An air gripper's body is its cylinder, lever housing and mount, 3,000 a year at 0.7 MPa; x runs rearward from the front, y across, z through the thickness. Inside, a 10 mm piston with a 5.96 rod and 6x9x2 rod seal strokes 5 mm from x=17.5, where its 1.5 mm bumper rests on the bore's end at x=16, 6.2 wide lever hubs swing on 2.48 shafts at x=3.3, y=±7.5, each held by an M2 set screw from the front in its neck at z=5.7, forks reaching x=7.85, and the opening spring presses a cap's 10.9 flange against an 11 mm retaining ring at x=44.8. Outside are a finger guide (M1.6 at y±4.5, z±6.05; 2.5 dowels at (0, ±5.7)), an M3 air fitting for closing, an M3 vent plug, switches in side grooves 5.4 at the mouth, 6.4 inside and 4.3 deep, and brackets: behind, an 11 H9 recess 2 deep, a 2 H9 pin at (7.6, 5.2) and M3 at (-9, 6), (9, -6); M3 in both broad faces at x=12.8, y±8, 5 mm of thread; M3 in one side at x=8.8, z±5.7.

The undercut switch grooves run the full length, so an extruded 6063 section gives them without milling. It is sawn, machined and hard anodised, with holes cut oversize for the coat.

Width adds up to 23 mm: the 10 mm bore, 2.2 mm walls and two grooves 4.3 deep. Thickness is the 6.4 mm groove plus 5 mm of M3 thread on each side, 16.4 mm. The lever slot is also 6.4 wide and open at both sides, so levers slide in; at 8 mm deep it clears the forks by 0.15.

All the cylinder's steps are cut from the rear. The rod seal snaps in behind a wall 1 mm thick with a 7.6 mm mouth. Each shaft hole stops at a step 1.2 mm above the underside, which carries the shaft. The ports sit 5.6 mm off the middle plane, higher than the bore's radius, so a 1 mm drilling slants 15 degrees from each into the cylinder.

The part in CadQuery (millimetres):

```python
"""Body."""

from math import cos, radians, sin, tan
import cadquery as cq

BODY_L, BODY_W, BODY_T, BODY_R = 47.8, 23, 16.4, 0.3
GROOVE_MOUTH, GROOVE_W, GROOVE_DEPTH = 5.4, 6.4, 4.3
LIP_T, LIP_R, GROOVE_R, LIP_BACK_R = 1.5, 0.7, 0.5, 0.2
LINE_PITCH, LINE_W = 9.7, 0.4
SLOT_W, SLOT_DEPTH = GROOVE_W, 8
PIVOT_X, PIVOT_Y, PIVOT_D = 3.3, 7.5, 2.52  # a slip fit on the shafts once anodised
SLOT_LEAD_END, SLOT_LEAD_REACH = 7, 0.6  # the lead-ins at the slot's sides run out here, with this radius
BORE_D, BORE_END, ROD_HOLE_D = 10, 16, 6.03
ROD_SEAL_MOUTH_D, ROD_SEAL_WALL = 7.6, 1  # the rod seal is pushed straight in from the bore and snaps behind this low wall
RECESS_D, RECESS_DEPTH = 11.05, 2  # centring recess 11 H9 once anodised
SEAL_LEAD_ANGLE = 30  # of the mouths that the seals pass
RING_GROOVE_D, RING_GROOVE_W, RING_T = 11.45, 1.1, 1  # for DIN 472 11 x 1
LEAD_IN, SMALL_MOUTH = 0.3, 0.1  # chamfers of bores, holes and spigots; of the shortest threads
REAMER_ROOM = 0.6  # the dowel, pin and set screw holes are drilled so much deeper than they are reamed or tapped
ROD_CUP_BORE = 6
CUP_SECTION = 1.5
CUP_GROOVE_W = 2.4
ROD_SEAL_GROOVE_D = ROD_CUP_BORE + 2 * CUP_SECTION
ROD_SEAL_X = BORE_END - ROD_SEAL_WALL - CUP_GROOVE_W  # of its heel
M3, M3_DRILL = 3, 2.5
FACE_HOLE_X, FACE_HOLE_Y, FACE_THREAD, FACE_HOLE_D = 12.8, 8, 6, 2.6
SIDE_HOLE_X, SIDE_HOLE_Z = 8.8, 5.7
REAR_HOLES = [(-9, 6), (9, -6)]  # y, z
MOUNT_THREAD, MOUNT_DRILLED = 6.8, 7.6  # take 6 mm of screw
LOCATOR_AT, LOCATOR_D, LOCATOR_DEPTH = (7.6, 5.2), 2.03, 3  # pin hole 2 H9 once anodised
PORT_Z = 5.6
PORTS = [(16.8, PORT_Z), (39.5, -PORT_Z)]  # x, z of the closing port and of the vent
PORT_THREAD, PORT_DRILLED = 3.8, 4.6
PASSAGE_D, PASSAGE_ANGLE, PASSAGE_OFFSET, PASSAGE_L = 1, 15, 0.5, 9.4  # slanted from port to bore
M1_6, M1_6_DRILL, M2, M2_DRILL = 1.6, 1.25, 2, 1.6
BOLT_Y = 4.5
BOLT_Z = 6.05
BOLT_THREAD = 4.4
BOLT_DRILLED = 5
BOLTS = [(a * BOLT_Y, b * BOLT_Z) for a, b in ((1, 1), (-1, 1), (-1, -1), (1, -1))]
DOWEL_Z = 5.7
DOWEL_IN_BODY = 3
DOWEL_PRESS_D = 2.5
DOWELS = [(0, DOWEL_Z), (0, -DOWEL_Z)]
SET_SCREW_Z = 5.7
SET_SCREWS = [(PIVOT_Y, SET_SCREW_Z), (-PIVOT_Y, SET_SCREW_Z)]
SHAFT_L = 15.6
SHAFT_END_L = 0.8
SHAFT_END_HOLE_D = 1.85
SHAFT_SEAT_Z = SHAFT_END_L - SHAFT_L / 2
SEAL_LEAD = LEAD_IN / tan(radians(SEAL_LEAD_ANGLE))
CAP_X = BODY_L - RECESS_DEPTH - RING_T
CAP_FLANGE = 1.2
CAP_PLAY = 0.2  # the cap gives so far while the ring goes in; the spring holds it against the ring
CAP_SEAT = CAP_X - CAP_FLANGE - CAP_PLAY
DRILL_POINT = 140


def point_of(d):
    """Height of a drill's point."""
    return d / 2 / tan(radians(DRILL_POINT / 2))


def turned(profile):
    """The solid of revolution about z of an outline of (radius, z)."""
    return cq.Workplane("XZ").polyline(profile).close().revolve(360, (0, 0, 0), (0, 1, 0))


def blind_hole(d, depth, drill=None, drilled=None, mouth=LEAD_IN):
    """A chamfered hole down from z = 0: d wide (a thread's major diameter) to depth, then the drill's rest and point."""
    drill, drilled = drill or d, drilled or depth
    rest = [(drill / 2, -depth), (drill / 2, -drilled)] if drill < d else []
    return turned([(0, 0), (d / 2 + mouth, 0), (d / 2, -mouth), (d / 2, -depth), *rest, (0, -drilled - point_of(drill))])


def mouth_chamfer(d, mouth=LEAD_IN):
    return turned([(0, 0), (d / 2 + mouth, 0), (d / 2, -mouth), (0, -mouth)])


def cut_at(body, tool, places, normal):
    """The body less the tool at each place, with the tool's z along normal."""
    for place in places:
        body = body.cut(tool.val().moved(cq.Plane(place, normal=normal).location))
    return body


def in_groove(y):
    """Filter for the edges of both side grooves at this distance from the middle."""
    return lambda e: abs(abs(e.Center().y) - y) < 1e-3 and abs(e.Center().z) < GROOVE_W


def extruded_section():
    """The extrusion with its side grooves and marking lines."""
    side = BODY_W / 2
    cavity_y = side - (LIP_T + GROOVE_DEPTH) / 2
    return (
        cq.Workplane("YZ")
        .rect(BODY_W, BODY_T)
        .extrude(BODY_L)
        .edges("|X")
        .fillet(BODY_R)
        .pushPoints([(cavity_y, 0), (-cavity_y, 0)])
        .rect(GROOVE_DEPTH - LIP_T, GROOVE_W)
        .cutBlind(BODY_L)
        .pushPoints([(side, 0), (-side, 0)])
        .rect(GROOVE_DEPTH, GROOVE_MOUTH)
        .cutBlind(BODY_L)
        .edges("|X")
        .filter(in_groove(side - GROOVE_DEPTH))
        .fillet(GROOVE_R)
        .edges("|X")
        .filter(in_groove(side - LIP_T))
        .fillet(LIP_BACK_R)
        .edges("|X")
        .filter(in_groove(side))
        .fillet(LIP_R)
        .rarray(LINE_PITCH, BODY_T, 2, 2)
        .polygon(4, LINE_W)
        .cutBlind(BODY_L)
    )


def passage(x, z):
    """Start, in the port's mouth, and direction of the drilling from a port to the bore."""
    up = 1 if z > 0 else -1
    return (x, -BODY_W / 2, z + up * PASSAGE_OFFSET), (0, cos(radians(PASSAGE_ANGLE)), -up * sin(radians(PASSAGE_ANGLE)))


def cylinder_profile():
    """(radius, x) of rod hole, seal groove, bore, cap seat, ring groove and centring recess."""
    rod, bore, recess = ROD_HOLE_D / 2, BORE_D / 2, RECESS_D / 2
    groove, mouth, seal_to = ROD_SEAL_GROOVE_D / 2, ROD_SEAL_MOUTH_D / 2, BORE_END - ROD_SEAL_WALL
    ring_to = BODY_L - RECESS_DEPTH
    return [
        (0, 0), (rod, 0), (rod, ROD_SEAL_X), (groove, ROD_SEAL_X), (groove, seal_to), (mouth, seal_to),
        (mouth, BORE_END - SEAL_LEAD), (mouth + LEAD_IN, BORE_END), (bore, BORE_END),
        (bore, CAP_SEAT - SEAL_LEAD), (bore + LEAD_IN, CAP_SEAT), (recess, CAP_SEAT),
        (recess, ring_to - RING_GROOVE_W), (RING_GROOVE_D / 2, ring_to - RING_GROOVE_W), (RING_GROOVE_D / 2, ring_to), (recess, ring_to),
        (recess, BODY_L - LEAD_IN), (recess + LEAD_IN, BODY_L), (0, BODY_L),
    ]


def edge_lead_in(length):
    """A 90 degree vee along x from the origin, in a face that looks up; it runs out round."""
    reach = SLOT_LEAD_REACH
    run_out = turned([(0, 0), (reach, 0), (0, -reach)]).translate((length, 0, 0))
    return cq.Workplane("YZ").polyline([(reach, 0), (-reach, 0), (0, -reach)]).close().extrude(length).union(run_out)


lead_in = edge_lead_in(SLOT_LEAD_END)
mount = blind_hole(M3, MOUNT_THREAD, M3_DRILL, MOUNT_DRILLED)
port = blind_hole(M3, PORT_THREAD, M3_DRILL, PORT_DRILLED, SMALL_MOUTH)
face_thread = blind_hole(M3, FACE_THREAD, FACE_HOLE_D, BODY_T / 2)

body = cut_at(extruded_section(), turned(cylinder_profile()), [(0, 0, 0)], (1, 0, 0))
body = body.cut(cq.Workplane("XY").box(SLOT_DEPTH, BODY_W, SLOT_W).translate((SLOT_DEPTH / 2, 0, 0)))
for out in (1, -1):
    for up in (1, -1):
        start = (0, out * BODY_W / 2, up * (SLOT_W / 2 + LEAD_IN - SLOT_LEAD_REACH))
        body = body.cut(lead_in.val().moved(cq.Plane(start, (1, 0, 0), (0, out, 0)).location))

# Broad faces: lever shafts and through mounting holes
pivots = [(PIVOT_X, PIVOT_Y), (PIVOT_X, -PIVOT_Y)]
body = body.cut(cq.Workplane("XY", origin=(0, 0, SHAFT_SEAT_Z)).pushPoints(pivots).circle(PIVOT_D / 2).extrude(BODY_T))
body = body.cut(cq.Workplane("XY").pushPoints(pivots).circle(SHAFT_END_HOLE_D / 2).extrude(BODY_T, both=True))
for up, d in ((1, PIVOT_D), (-1, SHAFT_END_HOLE_D)):
    body = cut_at(body, mouth_chamfer(d), [(x, y, up * BODY_T / 2) for x, y in pivots], (0, 0, up))
    body = cut_at(body, face_thread, [(FACE_HOLE_X, y, up * BODY_T / 2) for y in (FACE_HOLE_Y, -FACE_HOLE_Y)], (0, 0, up))

# Front face: guide bolts, dowels and the shafts' set screws
for places, hole in (
    (BOLTS, blind_hole(M1_6, BOLT_THREAD, M1_6_DRILL, BOLT_DRILLED)),
    (DOWELS, blind_hole(DOWEL_PRESS_D, DOWEL_IN_BODY + REAMER_ROOM)),
    (SET_SCREWS, blind_hole(M2, PIVOT_X, M2_DRILL, PIVOT_X + REAMER_ROOM, SMALL_MOUTH)),
):
    body = cut_at(body, hole, [(0, y, z) for y, z in places], (-1, 0, 0))

# Rear face and far side: mounting threads and the locating hole
body = cut_at(body, mount, [(BODY_L, y, z) for y, z in REAR_HOLES], (1, 0, 0))
body = cut_at(body, blind_hole(LOCATOR_D, LOCATOR_DEPTH + REAMER_ROOM), [(BODY_L, *LOCATOR_AT)], (1, 0, 0))
body = cut_at(body, mount, [(SIDE_HOLE_X, BODY_W / 2, z) for z in (SIDE_HOLE_Z, -SIDE_HOLE_Z)], (0, 1, 0))

# Near side: ports and their passages
body = cut_at(body, port, [(x, -BODY_W / 2, z) for x, z in PORTS], (0, -1, 0))
drilling = cq.Workplane("XY").circle(PASSAGE_D / 2).extrude(PASSAGE_L)
for x, z in PORTS:
    start, direction = passage(x, z)
    body = cut_at(body, drilling, [start], direction)

result = body
```
